Inside a tracked vehicle's closed hull, a 14.5 kg battery needs a seat.

- Battery: 240 wide, 384 long, 165 high, on a 3 mm rubber mat. It lifts straight out.
- Support: two cross tubes 20 mm wide, 430 mm apart, each with two M6 threads 25 mm either side of the centre line. Three plain tubes 30 mm wide cross between them at the same height, centred 122, 249 and 393 mm behind the front one.
- A hold-down strap shares those four screws, on top of the seat.
- Motors stand 136 mm from the centre line on both sides.
- An equipment plate lies on the front cross tube too. Its notch for the seat's end is 256 mm wide and reaches 20 mm ahead of that tube's centre.
- Cables run along both sides in adhesive clips 26 mm tall, centred 35 mm above the tubes. They need a flat wall.
- Shocks of 3 g from rough ground. 50 a year.

The seat has to carry the battery across five tubes and give the cables a wall; a folded channel does both. It is 2 mm 5052 aluminium, which bends without cracking, cut on the laser and folded twice.

The widest span between tube centres is 144 mm, where even a flat 2 mm sheet would see only about 17 MPa at 3 g. So the cables set the walls' height: 50 mm backs their clips, which end 48 mm up.

Outside it is 250 mm wide, so it stays 11 mm from the motors. Inside, 246 mm leaves 3 mm on each side of the battery, enough to lift it out and still keep it in line. The ends are open, since the strap holds the battery lengthwise.

It is 460 mm long and reaches 15 mm past each row of screws. In the equipment plate's notch that leaves 5 mm in front and 3 mm on each side. Four 6.6 mm holes, at 25 mm either side and 215 mm from the middle, take the shared M6 screws.

CAD program (build123d, mm):

```python
"""Battery tray. The origin is the middle of its underside, which lies on the tubes; y points to the rear, z up.
CROSS_TUBE_Y and BATTERY_Y are places along the vehicle; the tray lies on the last two of those three tubes."""

from functools import cache
from build123d import *

X, Y, Z = Vector(1, 0, 0), Vector(0, 1, 0), Vector(0, 0, 1)
SIDES = (-1, 1)  # right, left; also front, rear
BASE = (Align.CENTER, Align.CENTER, Align.MIN)
CUT = Mode.SUBTRACT
CLEAR = {3: 3.4, 4: 4.5, 5: 5.5, 6: 6.6, 8: 9, 10: 11, 12: 12.5, 16: 16.5}  # clearance holes
CROSS_TUBE_Y = (-300, -35, 395)
BATTERY = (240, 384, 165)
BATTERY_Y = 180
TRAY_T = 2
TRAY_H = 50
STRAP_X = 25
TRAY_HALF = BATTERY[0] / 2 + 5


def placed(at, way=Z, across=None):
    """A place whose own z points along way, and whose own x along across."""
    return Plane(origin=at, z_dir=way, x_dir=across or (Y if abs(Vector(way).X) > 0.9 else X)).location


def round_on(at, way, d, length, mode=Mode.ADD):
    """A round boss or bore from a point."""
    with Locations(placed(at, way)):
        Cylinder(d / 2, length, align=BASE, mode=mode)


def rounded_outline(points):
    """An outline from (x, y) corners; a third number is the radius there."""
    with BuildSketch(mode=Mode.PRIVATE) as shape:
        add(Face(Wire.make_polygon([p[:2] for p in points])))
        for p in points:
            if len(p) > 2:
                fillet(shape.vertices().sort_by_distance((*p[:2], 0))[0], p[2])
    face = shape.sketch.face()
    return face if face.normal_at().Z > 0 else -face


def folded_section(line, t, r):
    """The section of a folded strip: its right face follows the line, and each bend has the inner radius r."""
    p = [Vector(*q) for q in line]
    ways = [(b - a).normalized() for a, b in zip(p, p[1:])]
    right, left = [], []
    for i, q in enumerate(p):
        a, b = ways[max(i - 1, 0)], ways[min(i, len(ways) - 1)]
        inner = q + Z.cross(a + b) * (t / (1 + a.dot(b)))
        radii = [()] * 2 if i in (0, len(p) - 1) else [(r + t,), (r,)][::1 if a.cross(b).Z > 0 else -1]
        right.append((q.X, q.Y, *radii[0]))
        left.append((inner.X, inner.Y, *radii[1]))
    return rounded_outline(right + left[::-1])


STRAP_SCREWS = [(s * STRAP_X, y) for y in CROSS_TUBE_Y[1:] for s in SIDES]
TRAY_L = CROSS_TUBE_Y[2] - CROSS_TUBE_Y[1] + 30
TRAY_LINE = [(-TRAY_HALF, TRAY_H), (-TRAY_HALF, 0), (TRAY_HALF, 0), (TRAY_HALF, TRAY_H)]


@cache
def make_battery_tray():
    with BuildPart() as tray:
        extrude(Plane.XZ * folded_section(TRAY_LINE, TRAY_T, TRAY_T), TRAY_L / 2, both=True)
        for x, y in STRAP_SCREWS:
            round_on((x, y - BATTERY_Y, 0), Z, CLEAR[6], TRAY_T, CUT)
    return tray.part


result = make_battery_tray()
```
